Body between the upper arm and the forearm of a small robot. Datum: the elbow axis y at the arm's middle plane, z toward the stretched forearm.

- Elbow reducer: its 60 mm output faces −y at y = 16, with sixteen M3 threads on a 54 mm circle.
- Upper arm: sweeps past at y = 36. With the arm stretched, the flange of its motor housing lies just under the body, from z = −71 down, and reaches y = 31, its screw heads y = 27. A stop pad on the upper arm, from y = 23 to 36, meets the body's edges just past each end of the elbow's travel, 0 and 160°.
- A side plate closes the body round the elbow axis at y = −35 and holds a support bearing that must run true to the reducer.
- A moulded hood closes the rest of that side, over the forearm's motor, which stands out to y = −47. Two screws from the far side hold it.
- Forearm reducer: axis along z at x = −50, y = 0; body 54 mm across and 26 deep, seated at z = 74, eight M3 on a 64 mm circle.
- Its motor, 40 mm square and 56 long, hangs below z = 20 at (−82, −27) in x and y, on a bracket whose foot lies at y = 22.
- A 13 mm cable bundle loops inside.
- Peaks: 54 N m at the elbow, 23 N m at the forearm.
- 1,500 a year, painted surroundings, indoors.

Two reducers at right angles, a motor and a cable loop need a deep box with one open side. At this volume I cast it in a permanent die, in A356, with a sand core for the forearm reducer's bore. It opens toward −y, so the forearm's motor goes in from there.

The far face ends at y = 34.5, 1.5 mm from the upper arm. Behind it a web carries the elbow's output. Sixteen counterbored screws leave 7 mm of metal under their heads and pass 54 / 0.027 / 16 = 125 N each.

The reducer's pilot and a 10 mm datum bore are cut in line. The side plate's two dowel holes are measured from that bore, which puts the support bearing on the axis. The front face is milled and bored to 54 H7 with eight M3 threads. A step at y = 22 seats the motor bracket. Walls have 1.2° of draft, and milled faces 1.5 mm of stock.

The model, in CadQuery:

```python
"""Elbow."""

import math
import cadquery as cq

UPPER_ARM = 230
ELBOW_OFFSET = 50
DRAFT = 1.2  # degrees, castings and mouldings
STOCK = 1.5
LEAD_IN = 0.4  # chamfer on seats and shaft ends
PITCH = {3: 0.5, 4: 0.7}
CLEAR = {3: 3.4}
SINK = {3: 6.2}  # counterbores for cap screws
DOWEL = 4
ORIGIN_PIN = 3
WAYS = {"+X": (1, 0, 0), "+Y": (0, 1, 0), "-Y": (0, -1, 0), "+Z": (0, 0, 1)}
SIZE_17 = dict(od=84, out=20, out_d=60, out_pcd=54, out_n=16)  # sealed hollow strain wave reducer, size 17
SIZE_14 = dict(pcd=64, n=8, body=54)  # sealed hollow strain wave reducer, size 14
OUTPUT_PILOT = 2.5  # how far an output reaches into the link that it carries
NOSE = 7


def polar(r, degrees, centre=(0, 0)):
    return centre[0] + r * math.cos(math.radians(degrees)), centre[1] + r * math.sin(math.radians(degrees))


def ring(pcd, n, start=0, centre=(0, 0)):
    return [polar(pcd / 2, start + 360 * k / n, centre) for k in range(n)]


def oblong(u0, u1, v0, v1, r):
    """An outline is a list of circles (u, v, radius), anticlockwise, joined by tangents; a negative radius is hollow."""
    return [(u1 - r, v0 + r, r), (u1 - r, v1 - r, r), (u0 + r, v1 - r, r), (u0 + r, v0 + r, r)]


PARTING = 13
WEB = 9
CHEEK_IN = 36
CHEEK_LUGS = [(-7, -63), (-51, 259)]
J3_ORIGIN = [(UPPER_ARM - CHEEK_LUGS[1][1], CHEEK_LUGS[1][0])]
CAN_FLANGE = 5
J4_AT = (-ELBOW_OFFSET, 0)
ELBOW_R, ELBOW_NEAR, ELBOW_FAR, ELBOW_FRONT, ELBOW_WALL = 46, -35, 34.5, 74, 4
ELBOW_NOSE = [(-13, -51, 4), (-6, -49, -3), (0, 0, ELBOW_R), (3, 56, -9)]
ELBOW = [*ELBOW_NOSE, (-10, 72.5, 4), (-105, 72.5, 4), (-100, -39, 11), (-79, -60, 10), (-41, -64, 6)]
ELBOW_ROOM = [(-19, -48, 4), (-7, -49, -7), (0, 0, ELBOW_R - 5), (3, 56, -14), (-15, 60, 4), (-100, 60, 4), (-100, -39, 6), (-79, -60, 5), (-42, -61, 4)]
SIDE_SCREWS = [(-15, -45), (36, -14), (-13, 67)]
SIDE_DOWELS, SIDE_DOWEL_DEPTH = [(22, -32), (-22, 68.5)], 7.5  # they put the support bearing on the reducer's axis
ELBOW_EARTH, ELBOW_LEDGE = (-38, -48), 27.5
HOOD_SCREWS = [(-97, 61), (-52, -56)]
BRACKET_Y, BRACKET_SCREWS = 22, [(-56, 4), (-56, -12)]
CLIP_ARM = 12
ELBOW_CLIP = (-35, -6)
ELBOW_CLIP_WAY = 335


def clip_screw(eye, way):
    return polar(CLIP_ARM, way - 90, eye)


def point(way, level, spot):
    """A point on the face across `way` at `level`; spot gives its other two coordinates in the order x, y, z."""
    u, v = spot
    return {"X": (level, u, v), "Y": (u, level, v), "Z": (u, v, level)}[way[-1]]


def facing(way, level=0, spot=(0, 0)):
    return cq.Plane(point(way, level, spot), (0, 1, 0) if "X" in way else (1, 0, 0), WAYS[way])


def outline(plane, circles, inset=0.0):
    """The closed wire of an outline, drawn on a workplane."""
    circles = [(u, v, r - inset) for u, v, r in circles]
    normals = [
        math.degrees(math.atan2(vb - va, ub - ua) - math.acos((ra - rb) / math.hypot(ub - ua, vb - va)))
        for (ua, va, ra), (ub, vb, rb) in zip(circles, circles[1:] + circles[:1])
    ]
    wire = plane
    for k, (u, v, r) in enumerate(circles):
        first, last = normals[k - 1], normals[k]
        sweep_angle = (last - first) % 360 if r > 0 else -((first - last) % 360)
        start, middle, end = [polar(r, first + sweep_angle * t, (u, v)) for t in (0, 0.5, 1)]
        wire = wire.lineTo(*start) if k else wire.moveTo(*start)
        wire = wire.threePointArc(middle, end)
    return wire.close()


def pad(circles, start, end, edge=0.0):
    """A solid on an outline along y from start to end, narrowing by the draft; edge rounds the end."""
    length = abs(end - start)
    inset = length * math.tan(math.radians(DRAFT))
    if len(circles) == 1:
        u, v, r = circles[0]
        way = cq.Vector(0, 1 if end > start else -1, 0)
        solid = cq.Solid.makeCone(r, r - inset, length, cq.Vector(u, start, v), way)
    else:
        base = outline(cq.Workplane("XZ", origin=(0, start, 0)), circles)
        top = outline(cq.Workplane("XZ", origin=(0, end, 0)), circles, inset)
        solid = cq.Solid.makeLoft([base.val(), top.val()], True)
    body = cq.Workplane(obj=solid)
    if edge:
        body = body.faces(">Y" if end > start else "<Y").edges().fillet(edge)
    return body


def bosses(spots, d, start, end):
    return cq.Workplane("XY").newObject([pad([(u, v, d / 2)], start, end).val() for u, v in spots])


def turned(profile, way, level, spots):
    """Revolves a profile of (radius, z) about the normal of the face at each spot."""
    tool = cq.Workplane("XZ").polyline(profile).close().revolve().val()
    return cq.Workplane("XY").newObject([tool.moved(cq.Location(facing(way, level, spot))) for spot in spots])


def faced(way, level, circles, stock=4):
    """A flat face or pocket floor at `level`, inside an outline."""
    if "Z" in way:
        plane = cq.Workplane("XY", origin=(0, 0, level))
    else:
        plane = cq.Workplane("XZ", origin=(0, level, 0))
    return outline(plane, circles).extrude(-stock if way == "+Y" else stock)


def bored(way, level, spot, d, depth):
    """A seat to H7 with a lead-in."""
    r = d / 2
    return turned([(0, 0), (r + LEAD_IN, 0), (r, -LEAD_IN), (r, -depth), (0, -depth)], way, level, [spot])


def sunk(way, level, spots, d, depth):
    return turned([(0, 0), (d / 2, 0), (d / 2, -depth), (0, -depth)], way, level, spots)


DRILL_POINT = math.tan(math.radians(20))  # of a 140 degree drill, for each mm of radius


def drilled(way, level, spots, d, depth):
    return turned([(0, 0), (d / 2, 0), (d / 2, -depth), (0, -depth - DRILL_POINT * d / 2)], way, level, spots)


def piloted(way, level, spots, d, depth, pilot, pilot_depth):
    """A hole with the deeper end of the drill that goes first."""
    wall = [(d / 2, 0), (d / 2, -depth), (pilot / 2, -depth), (pilot / 2, -pilot_depth)]
    return turned([(0, 0), *wall, (0, -pilot_depth - DRILL_POINT * pilot / 2)], way, level, spots)


def reamed(way, level, spots, d, depth):
    return piloted(way, level, spots, d, depth, round(d - 0.2, 1), depth + 0.8)


def tapped(way, level, spots, m, depth):
    return piloted(way, level, spots, m, depth, round(m - PITCH[m], 2), depth + 2 * PITCH[m])


J3_FACE = CHEEK_IN - SIZE_17["out"]
CLIP_SCREW = clip_screw(ELBOW_CLIP, ELBOW_CLIP_WAY)
OUTPUT_HOLES = ring(SIZE_17["out_pcd"], SIZE_17["out_n"])

near, floor = ELBOW_NEAR - STOCK, ELBOW_FAR - ELBOW_WALL

room = (
    pad(ELBOW_ROOM, near - 1, floor, edge=2)
    .cut(bosses([(0, 0)], 2 * ELBOW_R + 2, floor + 1, WEB - STOCK))  # web that carries the J3 output
    .cut(bosses(SIDE_SCREWS, 12, floor + 1, near - 2))
    .cut(bosses(SIDE_DOWELS[:1], 12, floor + 1, near - 2))
    .cut(pad(oblong(-56, -18, -72, -39, 4), floor + 1, ELBOW_LEDGE))  # ledge for the earth screw
    .cut(bosses([CLIP_SCREW], 11, floor + 1, WEB - STOCK))
    .cut(bosses([ELBOW_EARTH], 11, ELBOW_LEDGE + 1, ELBOW_LEDGE - STOCK - 0.5))
)
for (x, z), wall in zip(HOOD_SCREWS, ((-106, 64), (-50, -68))):
    room = room.cut(pad([(x, z, 7), (*wall, 6.5)], floor + 1, near - 2))
room = room.cut(pad(oblong(-100, -40, -19, 11, 4), floor + 1, BRACKET_Y - STOCK))  # step under the motor bracket

# seat of the origin mark
mark = [(-13.4, -55.9, 1), (-15, -53, 1), (-23, -57.3, 1), (-21.4, -60.2, 1)]

elbow = (
    pad(ELBOW, PARTING, near, edge=1.2)
    .union(pad(ELBOW, PARTING, ELBOW_FAR, edge=1.2))
    .union(pad(mark, PARTING, PARTING - 3).union(pad(mark, PARTING, PARTING + 14)))
    .cut(room)
    .cut(pad([(0, 0, ELBOW_R - 4.5)], ELBOW_FAR + 1, J3_FACE + OUTPUT_PILOT + STOCK, edge=1.5))
)

# cored hole for the J4 reducer
elbow = elbow.cut(
    cq.Workplane("XY", origin=(*J4_AT, ELBOW_FRONT - 22)).circle((SIZE_14["body"] - 4) / 2).extrude(44)
)

HOOD_SCREW_Y = ELBOW_NEAR + 8
ELBOW_CUTS = [
    # near rim
    faced("-Y", ELBOW_NEAR, oblong(-140, 75, -100, 105, 26)),
    # seat of the motor bracket
    faced("-Y", BRACKET_Y, oblong(-102.5, -48, -26, 20, 6.2), 3),
    # seats of the output screws
    sunk("-Y", WEB - 3, OUTPUT_HOLES, SINK[3], 3),
    # side plate screws
    tapped("-Y", ELBOW_NEAR, SIDE_SCREWS, 4, 10),
    # side plate dowels, measured from the datum bore
    reamed("-Y", ELBOW_NEAR, SIDE_DOWELS, DOWEL, SIDE_DOWEL_DEPTH),
    # bare seat of the earth terminal
    sunk("-Y", ELBOW_LEDGE - STOCK - 0.5, [ELBOW_EARTH], 12, STOCK),
    # room for the J3 reducer
    sunk("+Y", ELBOW_FAR, [(0, 0)], SIZE_17["od"] + 1.6, 10),
    # floor under the reducer's nose, wide enough to take the stub of the riser off
    sunk("+Y", J3_FACE + OUTPUT_PILOT + STOCK, [(0, 0)], SIZE_17["out_d"] + NOSE + 12, STOCK),
    # pilot of the J3 output
    bored("+Y", J3_FACE + OUTPUT_PILOT, (0, 0), SIZE_17["out_d"], OUTPUT_PILOT),
    # datum bore, in line with the pilot
    reamed("+Y", J3_FACE, [(0, 0)], 10, 10),
    # relief for the flange of the motor housing
    faced("+Y", CHEEK_IN - CAN_FLANGE - 1, oblong(-100, -20, -82, -66.5, 6.2), 4.5),
    # origin hole
    reamed("+Y", ELBOW_FAR, J3_ORIGIN, ORIGIN_PIN, 4),
    # earth screw
    tapped("+Y", ELBOW_FAR, [ELBOW_EARTH], 4, 10.5),
    # output screws
    drilled("+Y", J3_FACE, OUTPUT_HOLES, CLEAR[3], 9),
    # motor bracket screws
    tapped("+Y", ELBOW_FAR, BRACKET_SCREWS, 4, 16),
    # cable clip
    tapped("-Y", WEB - STOCK, [CLIP_SCREW], 3, 6.5),
    # wells of the hood screws
    sunk("+Y", ELBOW_FAR, HOOD_SCREWS, 6.5, ELBOW_FAR - HOOD_SCREW_Y),
    # hood screws
    drilled("-Y", ELBOW_NEAR, HOOD_SCREWS, CLEAR[3], 9),
    # front face
    faced("+Z", ELBOW_FRONT, oblong(-140, 25, -65, 65, 26)),
    # J4 reducer bore
    bored("+Z", ELBOW_FRONT, J4_AT, SIZE_14["body"], 14),
    # reducer screws
    tapped("+Z", ELBOW_FRONT, ring(SIZE_14["pcd"], SIZE_14["n"], 180 / SIZE_14["n"], J4_AT), 3, 8),
    # hole for the J4 origin gauge
    reamed("+X", -6, [(0, 62)], ORIGIN_PIN, 4),
]
for tool in ELBOW_CUTS:
    elbow = elbow.cut(tool)

result = elbow
```
